- Job: the right upper thigh of a 34 kg walking robot. It joins the hip roll joint to the hip yaw drive below.
- Datum: where the roll axis (fore and aft) crosses the thigh's vertical axis.
- Front: the roll drive's output face, 38 mm ahead. It has M4 threads every 30° on a 26 mm radius, one straight down, and a 2.5 mm locating hole on that radius, 75° from down towards the outside. A centring bush of 36 mm outside diameter sits in its middle. A 6 mm cable comes out there and must get down inside the thigh.
- Rear: a bearing, 24 mm outside, from 48 to 53 mm behind. The fixed bridge ahead of it ends at 45 mm.
- Between them: the hip bracket's ring, 55.5 mm in radius, from 35 mm ahead to 28.5 mm behind. The thigh swings 25° inwards and 120° outwards round it, past the pelvis.
- Below: the yaw drive, 84 mm body, 98 mm flange seated 165 mm down, eight M3 clearance holes on a 45.5 mm radius.
- Loads: 72.6 Nm about any axis; 680 N landing.
- 50 a year.

A tube suits this job: the yaw drive is round, and one turned blank can hold both the body and the ears. I turn it from 6061-T6, 123 mm outside with a 2 mm wall. At 72.6 Nm the tube sees only about 3 MPa in bending.

Milling then opens the top between two ears. The front ear is 12 mm thick. Eleven M4 screws hold it, each taking 72.6 / (11 x 0.026) = 254 N at peak roll torque. The lowest screw is left out, and a slanting 7 mm hole there leads the cable from the ear's opening into the tube. A threaded hole takes a dog-point screw, which locks the ear's angle.

The rear ear is 10.5 mm thick and bored 24.03 mm, so the bearing can be bonded in. The inner rim slopes away to miss the pelvis; the outer one is cut level to miss the bracket. A 6.5 mm floor takes the yaw drive's M3 threads.

The part in build123d (millimetres):

```python
"""Right thigh shell."""

import math
from functools import cache
from typing import NamedTuple
from build123d import *

X, Y, Z = Vector(1, 0, 0), Vector(0, 1, 0), Vector(0, 0, 1)
SUB, CUT_TO = Mode.SUBTRACT, Mode.INTERSECT
ANKLE_Z = 50
KNEE_Z = 349
HIP_ROLL_FACE = 38
HIP_YAW_FACE = 174.5
ANKLE = Vector(-12, -16, ANKLE_Z - KNEE_Z)  # from the knee
SPIGOT_PLAY = 0.16
BEARING_GLUE = 0.03
LEAD_IN = 0.4
CLEARANCE = {2.5: 2.9, 3: 3.4, 4: 4.5, 5: 5.5, 6: 6.6}
COUNTERBORE = {3: 6, 4: 7.5, 6: 11}


class Size(NamedTuple):
    name: str
    body_d: float
    length: float
    module: float
    slow_w: float  # the width of the slow planets
    carrier_back: float
    ring_d: float
    motor_d: float
    air_gap_d: float
    stack: float
    roller: tuple  # crossed-roller bearing: bore, outside, width
    lock_wall: float  # of the ring nut that clamps it
    ball: tuple  # rotor bearing: name, bore, outside, width
    pin_d: float
    pin_l: float  # of the slow planets
    tube_d: float
    flange_d: float
    bolt: float
    bolt_r: float
    bolt_angles: tuple
    mount_r: float
    mount_angles: tuple
    train_turn: float  # the planet pins stand between the flange's bolts
    dowel_at: tuple  # in the output flange, to each side: radius and angle
    socket_r: float
    encoder_d: tuple  # the output ring's outside; the rotor ring's bore and outside
    output_ring_bore: float  # inside the ring's nonius track
    peak: float
    rated: float
    rpm: float


LARGE = Size(name="Large", body_d=84, length=61, module=0.9, slow_w=7.4, carrier_back=12, ring_d=71.5, motor_d=79, air_gap_d=61, stack=15, roller=(60, 71, 5), lock_wall=2.2, ball=("6802", 15, 24, 5), pin_d=6, pin_l=16, tube_d=10,
             flange_d=64, bolt=4, bolt_r=26, bolt_angles=tuple(range(0, 360, 30)), mount_r=45.5, mount_angles=tuple(22.5 + 45 * k for k in range(8)), train_turn=15, dowel_at=(26, 75), socket_r=28, encoder_d=(28.5, 30.5, 43.5), output_ring_bore=12, peak=72.6, rated=32, rpm=110)
NOSE = 2.5
MOUNT_FACE = 9.5
HIP_HALF = HIP_ROLL_FACE - MOUNT_FACE
BRIDGE_T = 7
BRIDGE_FOOT = 9.5
BRIDGE_TOP = HIP_HALF + BRIDGE_FOOT + BRIDGE_T
REAR_EAR = (BRIDGE_TOP + 1.5, 57)  # the faces of the thigh's rear ear, which swings behind the bridge
EAR_KEY = (4, 10, 2)
SHELL_D, SHELL_WALL, SHELL_FLOOR, SHELL_BOTTOM, SHELL_ROOF, SHELL_SADDLE = 123, 2, 6.5, MOUNT_FACE - HIP_YAW_FACE, -36, -30
SHELL_MOUTH, BRIDGE_NOTCH = (57.5, 54, -56), (22, -41)  # between the ears: radius, outer flat and depth; where the rim steps down for the bridge
SHELL_OUTER, SHELL_INNER = [(73, -170), (56, SHELL_SADDLE), (50, SHELL_SADDLE)], [(-38, -30, 40), (-66, -78), (-66, -170)]  # its rim clears the bracket at full outward roll, and the pelvis at full inward roll
EAR_R, EAR_FACE, EAR_SCOOP, EAR_BEVEL, EAR_OPENING, EAR_SEAT = 37.5, 50, (-4, 112), 1.5, 36, 3.5  # the scoop: where it begins, and its radius
SHIN_SEAT = -24
CRANK_AT = {"Upper": (-2.5, -84), "Lower": (-6, -151)}
CRANK_FACE = SHIN_SEAT - NOSE
CRANK_R = 21
CRANK_T = 5
CRANK_DROOP = {"Upper": 9, "Lower": 4}  # below level with the foot flat, so that each stroke lies midway between its dead centres
CRANK_BOSS = {"Upper": 6, "Lower": 3}  # the balls stand close to the output bearings; the long rod passes over the lower crank
LEVER, LEVER_DROP, ROD_X = 24.5, 4, 16.5  # the foot's balls: ahead of the ankle, below it and to each side
ROD_AF = 9
ROD_END_L = 21
ROD_THREAD = 18
BALL_W = 9
ROD_SHANK = (6, 14, 36)


def front(y=0):
    """Sketches in x and z; extrudes toward -y."""
    return Plane.XZ.offset(-y)


def flank(x=0):
    """Sketches in y and z; extrudes toward +x."""
    return Plane.YZ.offset(x)


def polar(r, angle, z=0):
    return Vector(r * math.cos(math.radians(angle)), r * math.sin(math.radians(angle)), z)


def outline(corners):
    """A face through corners (u, v) or (u, v, radius)."""
    spots, ends, edges = [Vector(c[0], c[1]) for c in corners], [], []
    for k, here in enumerate(spots):
        back, on = (spots[k - 1] - here).normalized(), (spots[(k + 1) % len(spots)] - here).normalized()
        r, half = corners[k][2] if len(corners[k]) > 2 else 0, math.radians(back.get_angle(on)) / 2
        leg = r / math.tan(half)
        ends.append((here + back * leg, here + (back + on).normalized() * (r / math.sin(half) - r) if leg > 1e-6 else None, here + on * leg))
    for (start, middle, end), following in zip(ends, ends[1:] + ends[:1]):
        if middle is not None:
            edges.append(Edge.make_three_point_arc(start, middle, end))
        if (following[0] - end).length > 1e-6:
            edges.append(Edge.make_line(end, following[0]))
    face = Face(Wire(edges))
    return face if face.normal_at().Z > 0 else -face


def eye(r, right, left):
    """Two corners that carry an outline over the top of a circle about the origin, between its tangents from two points."""
    def corner(u, v, way):
        touch = math.atan2(v, u) + way * math.acos(r / math.hypot(u, v))
        return (r * (1 - math.sin(touch)) / math.cos(touch), r, r)
    return [corner(*right[:2], 1), corner(*left[:2], -1)]


def turned(profile):
    """The half section (radius, z) of a round piece, to revolve about z."""
    return Plane.XZ * outline(profile)


def for_cutter(r):
    """Rounds the corners of the pocket being sketched."""
    offset(amount=-r)
    offset(amount=r)


class Bore(NamedTuple):
    """A drilled, tapped or reamed hole from its mouth, or from the seat of its screw's head."""
    at: Vector
    along: Vector
    d: float
    depth: float
    kind: str = "drill"
    through: bool = True
    head_d: float = 0  # the counterbore above the seat
    head_h: float = 0
    sink_d: float = 0

    def cutter(self):
        def rod(d, start, length):
            return Solid.make_cylinder(d / 2, length, Plane(self.at + self.along * start, z_dir=self.along))
        lift = 1 if self.head_d or self.through else 0.3
        parts = [rod(self.d, -lift, self.depth + lift + 0.3 * self.through)]
        if self.head_d:
            parts.append(rod(self.head_d, -self.head_h, self.head_h))
        if self.sink_d:
            parts.append(Solid.make_cone(self.sink_d / 2 + 0.3, self.d / 2, (self.sink_d - self.d) / 2 + 0.3, Plane(self.at - self.along * 0.3, z_dir=self.along)))
        return parts

    def seat(self):
        return Plane(self.at, z_dir=-self.along).location

    def mirrored(self):
        return self._replace(at=across(self.at), along=across(self.along))


def across(v, side=-1):
    v = Vector(v)
    return Vector(side * v.X, v.Y, v.Z)


def plain(at, along, d, depth, through=True):
    return Bore(Vector(at), along, d, depth, "drill", through)


def clear(at, along, size, depth, sunk=0, head_d=0):
    return Bore(Vector(at), along, CLEARANCE[size], depth, head_d=(head_d or COUNTERBORE[size]) if sunk else 0, head_h=sunk)


def tapped(at, along, size, depth, through=False):
    return Bore(Vector(at), along, size, depth, "tap", through)


def drilled(part, *groups):
    """The piece with its holes. It keeps them, and its shape before them, for the shop's programs."""
    holes = [hole for group in groups for hole in group]
    blank = part.part.solid()
    piece = blank.cut(*[c for hole in holes for c in hole.cutter()]).solid() if holes else Solid(blank.wrapped)
    piece.blank, piece.holes = blank, holes
    return piece


def facing(at, out, x_way):
    """The frame of an output face: z points out of the unit."""
    return Plane(Vector(at), x_dir=x_way, z_dir=out)


def output_screws(size, face, grip, sunk=0, angles=None):
    """A link's holes for the screws into an output flange."""
    return [clear(face.from_local_coords(polar(size.bolt_r, a, grip)), -face.z_dir, size.bolt, grip, sunk) for a in angles or size.bolt_angles]


def flange_threads(face, depth=7.5, through=False, angles=LARGE.mount_angles):
    """A link's threads under the flange of a large unit."""
    return [tapped(face.from_local_coords(polar(LARGE.mount_r, a, -MOUNT_FACE)), -face.z_dir, 3, depth, through) for a in angles]


hip_roll_face = facing((0, -HIP_ROLL_FACE, 0), -Y, -Z)
ear_screws = output_screws(LARGE, hip_roll_face, EAR_SEAT, sunk=14, angles=LARGE.bolt_angles[1:])
ear_key = tapped(hip_roll_face.from_local_coords(polar(*LARGE.dowel_at, EAR_FACE - HIP_ROLL_FACE + 0.1)), Y, EAR_KEY[0], EAR_FACE - HIP_ROLL_FACE + 0.1, True)
ear_cable_way = plain((0, -43, SHELL_ROOF - 1), Vector(0, -1, 7).normalized(), 7, 22)
hip_yaw_face = facing((0, 0, -HIP_YAW_FACE), -Z, X)


def shell_profile():
    r, bore, room, floor = SHELL_D / 2, (LARGE.body_d + SPIGOT_PLAY) / 2, SHELL_D / 2 - SHELL_WALL, SHELL_BOTTOM + SHELL_FLOOR
    neck = HIP_ROLL_FACE - 2
    return [(bore + LEAD_IN, SHELL_BOTTOM), (r - 5, SHELL_BOTTOM), (r, SHELL_BOTTOM + 3.5, 4), (r, EAR_R + 1), (neck, EAR_R + 1), (neck, SHELL_ROOF), (EAR_FACE, SHELL_ROOF), (SHELL_MOUTH[0] - 0.5, SHELL_MOUTH[2]), (room, SHELL_MOUTH[2] - 20),
            (room, floor), (bore, floor), (bore, SHELL_BOTTOM + LEAD_IN)]


@cache
def make_left_thigh_shell():
    """Its outer side runs straight up to the ears; the inner one is cut away in a slope."""
    scoop_z, scoop_r = EAR_SCOOP
    with BuildPart() as part:
        revolve(turned(shell_profile()), Axis.Z)
        with BuildSketch(front()):
            add(outline([*SHELL_OUTER, *eye(EAR_R, SHELL_OUTER[-1], SHELL_INNER[0]), *SHELL_INNER]))
        extrude(amount=SHELL_D, both=True, mode=CUT_TO)
        for x, (y, z) in ((SHELL_D, (-HIP_ROLL_FACE, SHELL_SADDLE)), (0, BRIDGE_NOTCH)):
            with BuildSketch(flank(x)):
                add(outline([(REAR_EAR[0], z), (REAR_EAR[0], 2 * EAR_R), (y, 2 * EAR_R), (y, z)]))
            extrude(amount=-2 * SHELL_D, mode=SUB)
        with BuildSketch():
            Circle(SHELL_MOUTH[0])
            add(outline([(SHELL_MOUTH[1], -HIP_ROLL_FACE), (SHELL_MOUTH[1], REAR_EAR[0]), (-SHELL_D, REAR_EAR[0]), (-SHELL_D, -HIP_ROLL_FACE)]), mode=CUT_TO)
            for_cutter(10.5)
        extrude(amount=2 * SHELL_ROOF, mode=SUB)
        with BuildSketch(flank()):
            for way, face in ((1, REAR_EAR[1]), (-1, EAR_FACE)):
                add(outline([(way * face, 2 * EAR_R), (way * face, scoop_z - scoop_r, scoop_r), (way * (face + scoop_r), scoop_z - scoop_r), (way * (face + scoop_r), 2 * EAR_R)]))
        extrude(amount=SHELL_D, both=True, mode=SUB)
        chamfer(part.edges().filter_by(GeomType.BSPLINE).sort_by(Axis.Y)[0], EAR_BEVEL)  # round the front ear's oval
        for way, d in ((1, EAR_OPENING), (-1, LARGE.ball[2] + BEARING_GLUE)):
            with BuildSketch(front()):
                Circle(d / 2)
            extrude(amount=way * SHELL_D, mode=SUB)
    return drilled(part, ear_screws, [ear_cable_way, ear_key], flange_threads(hip_yaw_face, SHELL_FLOOR, True))


def rod_ends(name):
    """The middles of an ankle rod's two balls, from the knee. The shell uses neither this, nor the next two functions, nor their ankle, crank, lever and rod sizes."""
    way, (x, z), pin = 1 if name == "Upper" else -1, CRANK_AT[name], polar(CRANK_R, -CRANK_DROOP[name])
    return Vector(x + way * pin.X, CRANK_FACE - CRANK_T - CRANK_BOSS[name] - BALL_W / 2, z + pin.Y), ANKLE + Vector(way * ROD_X, -LEVER, -LEVER_DROP)


def rod_length(name):
    top, bottom = rod_ends(name)
    return (top - bottom).length - 2 * ROD_END_L


def rod(name):
    with BuildPart() as part:
        with BuildSketch():
            RegularPolygon(ROD_AF / 2, 6, major_radius=False)
        extrude(amount=rod_length(name))
    return drilled(part, [tapped((0, 0, 0), Z, ROD_SHANK[0], ROD_THREAD), tapped((0, 0, rod_length(name)), -Z, ROD_SHANK[0], ROD_THREAD)])


piece = make_left_thigh_shell()

twin = piece.mirror(Plane.YZ)
twin.blank, twin.holes = piece.blank.mirror(Plane.YZ), [hole.mirrored() for hole in piece.holes]

result = twin
```
